Sixty upper shells a year are needed for a six-legged walking robot; each covers two motors and carries the upper bearings of all six hips. Take the body's centre and the top of the gear cover as datum (x right, y rearward). The hip axes stand at (±42, 0) and (±38.6, ±43.9) mm; at each, a 3 mm pin rises from a leg block whose top is at z = 10.1 and ends at z = 16.1; from 4.4 mm outside the axis, a horn of the block stands up to z = 15.2. The motors' flat tops lie at z = 15 and must be kept down. Their noses begin at (-3.5, 32.8) and (3.5, -32.8) and, with the worms on their shafts, reach up to z = 10.6; beside the worms, at (6.3, 41.6) and (-6.3, -41.6), the worm wheels' clutches, 4 mm across, stand up to z = 14.3. From below, 2.2 mm thread-forming screws pull the shell down at (±7.8, -55) and (±11, 53.2), where 5.3 mm sockets in the gear case have their floors at z = -14.6. Ahead of y = -51.9 the shell must also clamp the muzzle's shelf, whose top is at z = -2.2. A lid and a head cap are screwed on top at (0, 55.5) and (±7.8, -55). When a hand leans on the robot, one middle leg pushes its bearing up with 11 N.

Six bearings far outside a narrow body call for arms, and at this volume I print them in one piece with the shell, in ABS. Roof and arms share one top plane at z = 16.2, so the shell prints upside down on that face, and the hip bores are then reamed in one jig.

Each arm is a 2.4 mm plate over a rib 3.2 mm wide that deepens toward the body. At the wall, 11 N × 26 mm = 286 N mm acts on the rib's 3.2 × 8.8² / 6 = 41 mm³, about 7 MPa with the plate left out. Inside, a bulkhead joins the ribs of the middle arms. Arches do the same for the corner pairs and leave room for the motors' noses; without them the 1.5 mm walls would have to take the bending.

The hip bores are 3.1 mm, in bosses 6 mm deep with a lead-in below, as all six pins enter at once. Four 5 mm posts run down to the sockets, each with a 1.75 mm pilot. As drawn, the shelf is trapped but not clamped: the front posts meet their socket floors at z = -14.6 just as the pillars' feet meet the shelf at z = -2.2, so the screws press on the posts alone. The front posts must end 0.3 mm higher, at z = -14.3, so that the feet take the screws' pull.

The part in CadQuery (millimetres):

```python
"""Shell. Upper shell with the six outriggers. Z counts from the floor: the brief's z = 0 is deck_z, 42.8."""

import math
import cadquery as cq

wall = 1.5
plate = 1.2
slip = 0.3  # between printed faces that pass each other
lead_in = 0.4
pilot_d = 1.75
pilot_depth = 7
post_d = 5
cover_z = 41.6
deck_z = cover_z + plate
shell_top = 59
roof_z = shell_top - plate
module = 0.5
mesh_play = 0.1
crank_teeth = 40
idler_teeth = 20
crank_x = 11
splay = 27  # of the front and rear legs
idler_lean = splay / 3  # turns neighbouring cranks by the splay with their teeth in mesh
idler_span = module * (crank_teeth + idler_teeth) / 2 + mesh_play
idler_y = idler_span * math.cos(math.radians(idler_lean))
crank_pitch = 2 * idler_y
running_play = 0.05
motor_y = 32.8
hip_boss_d, hip_boss = 8, 6
hip_pin_d = 3
hip_bore = hip_pin_d + 2 * running_play
hip_reach = 31  # crank axis to hip axis
trunk_x, nose_x, nose_y, tail_x, tail_y = 16.2, 12, -51.6, 12.6, 62
trunk_side = [(nose_x, nose_y), (trunk_x, -44.5), (trunk_x, 50), (tail_x, tail_y)]
head_screw = (7.8, -55)
tail_screw = (11, 53.2)
post_z = 28.2
hatch_w, hatch_len, hatch_y = 19, 18, 20.5
well_size, well_at, well_depth = (7, 4.6), (-2.6, 37.5), 4.4  # blind pocket under the lid's vent
arm_root_w, arm_t, arm_rib_w, arm_rib_root, arm_rib_tip = 13, 2.4, 3.2, 11, 4.5
arch_w, arch_h, arch_knee = 4, 5.3, 3.4  # with a bulkhead, they carry the outriggers' ribs across the shell
groove_w, groove_depth, groove_mid, groove_end = 2.8, 1, 15.5, 25
rib_pitch, rib_count, rib_size, neck_rib_y = 2, 8, (1.2, 1), -42  # the fine relief of the flanks
flute_d = 1
flute_pitch = 2
pillar_in, pillar_out, pillar_front, pillar_len, pillar_r = 4.9, 12.6, -59, 12, 3
shelf_z, shelf_t = 38, 2.6
lid_screw_y = 55.5
STATIONS = (-1, 0, 1)


def pair(x, y):
    return [(x, y), (-x, y)]


def level(z):
    return cq.Workplane("XY", origin=(0, 0, z))


def turned(length, degrees):
    angle = math.radians(degrees)
    return complex(length * math.cos(angle), length * math.sin(angle))


def xy(point):
    return point.real, point.imag


def heading(point):
    return math.degrees(math.atan2(point.imag, point.real))


def rounded(z, spots, width, length, radius, height):
    """Blocks with rounded upright edges."""
    return level(z).pushPoints(spots).rect(width, length).extrude(height).edges("|Z").fillet(radius)


def plan(side, height, inset=0):
    """A block on the deck, with its outline in plan from its right half."""
    outline = level(deck_z).polyline([*side, *[(-x, y) for x, y in reversed(side)]]).close()
    if inset:
        outline = outline.offset2D(-inset)
    return outline.extrude(height).edges("|Z").fillet(2.5 - inset)


def crank_axis(station):
    return complex(crank_x, station * crank_pitch)


def hip_axis(station):
    return crank_axis(station) + turned(hip_reach, station * splay)


hip_spots = [xy(way * hip_axis(s)) for way in (1, -1) for s in STATIONS]
main_spots = pair(*head_screw) + pair(*tail_screw)


def make_outrigger():
    """One arm of the shell, from the crank's axis along +X to the hip."""
    tip_r = hip_boss_d / 2
    rib = (
        cq.Workplane("XZ")
        .polyline([
            (0, shell_top - 1),
            (0, shell_top - arm_rib_root),
            (hip_reach - 3, shell_top - arm_rib_tip),
            (hip_reach - 3, shell_top - 1),
        ])
        .close()
        .extrude(arm_rib_w / 2, both=True)
    )
    boss = level(shell_top).center(hip_reach, 0).circle(tip_r).extrude(-hip_boss).faces("<Z").chamfer(lead_in)
    groove = (
        level(shell_top)
        .center(groove_mid, 0)
        .slot2D(2 * (groove_end - groove_mid) + groove_w, groove_w)
        .extrude(-groove_depth)
    )
    return (
        level(shell_top)
        .polyline([(0, -arm_root_w / 2), (hip_reach, -tip_r), (hip_reach, tip_r), (0, arm_root_w / 2)])
        .close()
        .extrude(-arm_t)
        .union(rib)
        .union(boss)
        .cut(groove)
    )


arm, height = make_outrigger(), shell_top - deck_z
pillar_x, pillar_w = (pillar_in + pillar_out) / 2, pillar_out - pillar_in
neck = [complex(*corner) for corner in trunk_side[:2]]

shell = plan(trunk_side, height).union(
    rounded(deck_z, pair(pillar_x, pillar_front + pillar_len / 2), pillar_w, pillar_len, pillar_r, height)
)
rib_spots = []
for middle, count in ((idler_y, rib_count), (-idler_y, rib_count), (neck_rib_y, 2)):
    for i in range(count):
        rib_spots += pair(trunk_x, middle + (i - (count - 1) / 2) * rib_pitch)
shell = shell.union(level(deck_z).pushPoints(rib_spots).rect(*rib_size).extrude(height))
for share in (0.3, 0.55, 0.8):
    rib = (
        cq.Workplane("XY")
        .rect(*rib_size)
        .extrude(height)
        .rotate((0, 0, 0), (0, 0, 1), heading(neck[1] - neck[0]) - 90)
        .translate((*xy(neck[0] + (neck[1] - neck[0]) * share), deck_z))
    )
    shell = shell.union(rib).union(rib.mirror("YZ"))

# feet of the pillars, on the shelf
shell = shell.union(
    rounded(
        deck_z,
        pair(pillar_x, (pillar_front + nose_y - slip) / 2),
        pillar_w,
        nose_y - slip - pillar_front,
        pillar_r,
        shelf_z + shelf_t - deck_z,
    )
)

# flutes of the pillars
flute_spots = []
for shift in (-flute_pitch / 2, flute_pitch / 2):
    flute_spots += pair(pillar_x + shift, pillar_front)
    flute_spots += pair(pillar_out, head_screw[1] + flute_d / 2 + shift)
shell = shell.cut(level(deck_z).pushPoints(flute_spots).circle(flute_d / 2).extrude(roof_z - deck_z))

for s in STATIONS:
    leg = arm.rotate((0, 0, 0), (0, 0, 1), s * splay).translate((*xy(crank_axis(s)), 0))
    shell = shell.union(leg).union(leg.rotate((0, 0, 0), (0, 0, 1), 180))

shell = shell.cut(plan(trunk_side, roof_z - deck_z, wall))
shell = shell.cut(rounded(roof_z, [(0, -hatch_y), (0, hatch_y)], hatch_w, hatch_len, 3, plate))

# bulkhead between the middle outriggers; the leads pass under it
shell = shell.union(level(roof_z).rect(2 * trunk_x - wall, arm_rib_w).extrude(plate - arm_rib_root))

# arches between the corner outriggers, over the motors' noses
opening = (
    level(shell_top - arch_h)
    .rect(2 * (trunk_x - wall), 2 * arch_w)
    .extrude(-height)
    .edges("|Y")
    .fillet(arch_knee)
)
arch = level(roof_z).rect(2 * trunk_x - wall, arch_w).extrude(plate - arch_h - arch_knee).cut(opening)
for way in (1, -1):
    shell = shell.union(arch.translate((0, way * (motor_y + slip + arch_w / 2), 0)))

# the vent is blind, so that nothing reaches the worm
shell = shell.union(rounded(shell_top, [well_at], well_size[0] + 2, well_size[1] + 2, 2, -well_depth - 1))
shell = shell.cut(rounded(shell_top, [well_at], *well_size, 1, -well_depth))

shell = shell.union(level(shell_top).center(0, lid_screw_y).circle(post_d / 2).extrude(-pilot_depth - 1))

# webs from the rear posts to the wall
shell = shell.union(
    level(deck_z).pushPoints(pair(tail_screw[0] + post_d / 2, tail_screw[1])).rect(wall, 2 * wall).extrude(height)
)

posts = level(post_z).pushPoints(main_spots).circle(post_d / 2).extrude(shell_top - post_z)
shell = shell.union(posts.faces("<Z").chamfer(lead_in))
shell = shell.cut(level(post_z).pushPoints(main_spots).circle(pilot_d / 2).extrude(pilot_depth))
shell = shell.cut(
    level(shell_top)
    .pushPoints([*pair(*head_screw), (0, lid_screw_y)])
    .circle(pilot_d / 2)
    .extrude(-pilot_depth)
)

hip_plane = cq.Plane(origin=(0, 0, shell_top - hip_boss), xDir=(1, 0, 0), normal=(0, 0, -1))
shell = (
    shell.copyWorkplane(cq.Workplane(hip_plane))
    .pushPoints(hip_spots)
    .cskHole(hip_bore, hip_bore + 2 * lead_in, 90, hip_boss)
)

result = shell
```
